We need the fixed half of the right-hand hinge for a transformer's hood. The hood weighs about 34 kg, shared by two hinges, and is opened outdoors for decades.

Coordinates: x from the tank's middle, y = 0 at the tank's front face with forward negative, z from the pad. The leaf stands on top of a 3 mm steel lip at z = 750, which reaches from the tank to y = -26. The pin is 8 mm thick, with its axis at y = -11, z = 770.

The hood's own knuckle, 14.4 across, fills x = 309.2 to 345.2 on that axis. Yours goes on the inner side; the hinge may start at x = 272. When shut, the hood's roof is at z = 760 and its back edge at y = -16. It swings up and over in front of the pin. Make 1,000 a year.

The hood swings past in front of the pin, so this leaf rises behind it, on the tank's side, and curls forward over it.

It is cut from 3 mm 304 and rolled through 280° to an 8.4 bore. The pin rubs paint off a knuckle, and mild steel would then rust and seize. The knuckle is 14.4 across, which leaves 2.8 above the hood's roof.

The knuckle is 36 long, but the foot runs on under the hood's knuckle to 73. That doubles the weld on the lip. The foot is only 11 high, so 1.8 stays free below the turning knuckle.

Half the hood is 34 × 9.81/2 = 167 N, acting 5.7 from the middle of the upright. The bending there is 167 × 5.7/(36 × 3²/6) = 18 MPa, so hanging the hood takes little of its strength.

CAD program (CadQuery, mm):

```python
"""Tank leaf right. The origin is on the pin's axis, at the middle of the hinge: x = 309, y = -11, z = 770 in the brief's coordinates."""

import math
import cadquery as cq

LIP_TOP = 750
HINGE_Z = 770
KNUCKLE_L, KNUCKLE_GAP, KNUCKLE_BORE, LEAF_T, CURL = 36, 1, 8.4, 3, 280
HINGE_L = 2 * KNUCKLE_L + KNUCKLE_GAP
LEAF_FOOT_H = 11


def polar(radius, angle):
    return radius * math.cos(math.radians(angle)), radius * math.sin(math.radians(angle))


def curl_section(start):
    """A hinge knuckle, rolled on from the angle start."""
    inner, outer = KNUCKLE_BORE / 2, KNUCKLE_BORE / 2 + LEAF_T
    return (
        cq.Workplane("YZ", origin=(-HINGE_L / 2, 0, 0))
        .moveTo(*polar(outer, start))
        .threePointArc(polar(outer, start + CURL / 2), polar(outer, start + CURL))
        .lineTo(*polar(inner, start + CURL))
        .threePointArc(polar(inner, start + CURL / 2), polar(inner, start))
        .close()
    )


middle, foot = (KNUCKLE_BORE + LEAF_T) / 2, LIP_TOP - HINGE_Z
base = cq.Workplane("XY", origin=(-HINGE_L / 2, middle, foot))
leaf = (
    curl_section(0)
    .extrude(KNUCKLE_L)
    .union(base.box(KNUCKLE_L, LEAF_T, -foot, centered=(False, True, False)))
    .union(base.box(HINGE_L, LEAF_T, LEAF_FOOT_H, centered=(False, True, False)))
)

result = leaf
```
